- Holds a stub aerial away from an aircraft's metal leg. 120 a year.
- Datum: axis of the leg, a 25 mm tube along X, with +X toward the ground.
- The far side of the tube has a clamp half, 13 x 38 mm, with its joint face 0.5 mm beyond the axis. Four 3.4 mm holes in it stand 6.8 mm apart along the tube and 32 mm across.
- Aerial: hangs parallel to the leg, radome toward the ground. Its 6.35 mm threaded stem is 12 mm long and takes a 0.6 mm washer and a 2 mm nut, 8 mm across flats. At least 6 mm of thread must stay free for the cable's plug.
- The aerial's axis stays at least a quarter wavelength at 900 MHz, 83 mm, from the tube's surface.
- Snagging load: 20 N at the aerial's seat.
- Rain and sun.

The material must not disturb the aerial, which rules out metal. Sintered PA12 lets me make boom and clamp saddle in one piece.

The aerial's eye stands 100 mm from the leg's axis, which leaves 87 mm to the tube's surface. The boom tapers from 12.5 mm at the saddle to 9 mm at the eye. With 20 N at the eye the root sees 20 x 81 = 1,620 N·mm, or about 8 MPa, and the thin neck of the eye about 10 MPa.

The eye is 3 mm thick with a 6.6 mm hole. After washer and nut, 12 - 3 - 0.6 - 2 = 6.4 mm of thread stay free. The end of the boom is cut away to 15 mm across behind the eye, so that the nut can turn.

The saddle is 16 mm long and arches 6 mm thick over the tube. Its joint face stops 0.5 mm short of the axis. That leaves a 1 mm gap to the other half, so the bolts grip the tube before the halves meet.

CAD program (OpenSCAD, mm):

```openscad
// Aerial boom. The leg's axis is X; the saddle lies on its +Z side with its middle at x = 0, and the boom points to +Y.

$fn = 96;

M3_CLEAR = 3.4;
TUBE_D = 25;
BOOM_L = 100;
BOOM_Z = 7;
BOOM_ROOT = 12.5;
BOOM_D = 9;
EYE_D = 18;
EYE_T = 3;
EYE_DROP = 5;
EYE_ROOM = 15;
SADDLE_L = 16;
SADDLE_H = 14;
SADDLE_R = 18.5;
SMA_HOLE = 6.6;
CLAMP_W = 38;
CLAMP_GAP = 1;
CLAMP_SCREWS = [6.8, 32];
eps = 0.01;

// The corners of a pattern x by y.
module grid(x, y) {
    for (i = [-1, 1], j = [-1, 1])
        translate([i * x / 2, j * y / 2, 0]) children();
}

module saddle_profile() {
    intersection() {
        difference() {
            union() {
                offset(r = 1) square([CLAMP_W, 2 * SADDLE_H - 2], center = true);
                circle(SADDLE_R);
            }
            circle(d = TUBE_D);
        }
        translate([-CLAMP_W, CLAMP_GAP / 2]) square([2 * CLAMP_W, CLAMP_W]);
    }
}

module saddle() {
    rotate([90, 0, 90])
        linear_extrude(SADDLE_L, center = true) saddle_profile();
}

module boom() {
    translate([0, CLAMP_W / 2, BOOM_Z]) rotate([-90, 0, 0])
        cylinder(d1 = BOOM_ROOT, d2 = BOOM_D, h = BOOM_L - CLAMP_W / 2);
}

// Puts its children on the inner face of the eye, with z along +X.
module at_eye() {
    translate([EYE_DROP - EYE_T, BOOM_L, BOOM_Z]) rotate([0, 90, 0]) children();
}

difference() {
    union() {
        saddle();
        difference() {
            boom();
            at_eye() translate([0, 0, -BOOM_ROOT])
                cylinder(d = EYE_ROOM, h = BOOM_ROOT + eps);
        }
        at_eye() cylinder(d = EYE_D, h = EYE_T);
    }
    at_eye() cylinder(d = SMA_HOLE, h = 2 * BOOM_ROOT, center = true);
    grid(CLAMP_SCREWS[0], CLAMP_SCREWS[1])
        cylinder(d = M3_CLEAR, h = SADDLE_R);
}
```
